A car's rear console panel has two legs, and a removable lower cover fits between them. This part, one in each leg, presses on the cover's side so that it neither rattles nor drops, yet comes off by hand. The leg's wall is 2.5 mm thick and has a window 11.5 mm wide and 9.5 mm high. Measured from the window's sill at the wall's outer face, a slot as wide as the window lies 4.45 to 5.65 mm below, and the cover bears on the part about 12.5 mm inward, between 1 and 12 mm below the sill. The part is fitted from the inner side without tools and must stay on when the cover is pulled off. It works from -30 to +80 °C. The line needs 120,000 a year.

The part must be springy and hold itself, so one strip of 301 stainless spring steel does both jobs. It is 0.4 mm thick and 10.5 mm wide, which leaves 0.5 mm on each side in the window.

The strip hooks over the sill. Its outer leg reaches 8 mm down the outer face, and the whole hook is about 9 mm high, so it still passes through the 9.5 mm window. From the sill the strip runs inward, turns down to form the back that the cover bears on, and returns toward the wall. This last leg slopes upward and ends 1 mm inside the slot. Lifting the clip presses that end against the slot's upper edge, so it stays on.

The program draws the strip as it is formed, before the cover presses on it. Formed as it sits against the cover it would hardly press, as its back would reach 12.6 mm inward, only 0.1 mm past the cover's side. So the back is bent about 9° further toward the cover and reaches 13.5 mm, 1 mm past that side. The lower bend is closed to match, as the strip's end would otherwise drop on to the slot's lower edge, which would push the back away from the cover again.

The end still has play. Its upper corner, 0.9 mm deep in the slot, can slide to (1.2 − 0.46) / 0.59 = 1.25 mm, where the sloping strip fills the slot's height. This tips the clip about its hook, and the back, which bears twice as far below the hook, gives way by up to 2 × 0.35 = 0.7 mm. That leaves 1 − 0.7 = 0.3 mm of spring, and a sample must show that this keeps the cover from rattling.

The hook's bend starts 0.94 mm below the sill and would cut 0.25 mm into a sharp outer edge, so the leg's designer is asked to round that edge to 1 mm, which clears the bend.

A plain rectangle is blanked from hard strip and formed on a multi-slide. All three bends run across the strip, with an inside radius of 1.6 mm, four thicknesses, so that the hard steel does not crack.

CAD program (CadQuery, mm):

```python
"""Spring clip."""

import cadquery as cq

CLIP_W = 10.5
CLIP_T = 0.4
CLIP_R = 1.6
CLIP_LINE = [(0.2, -8), (0.2, 1.2), (-12.5, -1), (-13.7, -12), (-1.5, -4.8)]  # x from the outer face of the leg's wall, z from the window's sill; as formed, with its back bent past the cover's side
line = CLIP_LINE
thick = CLIP_T
radius = CLIP_R
width = CLIP_W

path = cq.Wire.makePolygon([cq.Vector(x, 0, z) for x, z in line]).fillet(radius + thick / 2)

strip = (
    cq.Workplane("XY", origin=(line[0][0], 0, line[0][1]))
    .rect(thick, width)
    .sweep(path)
)

result = strip
```
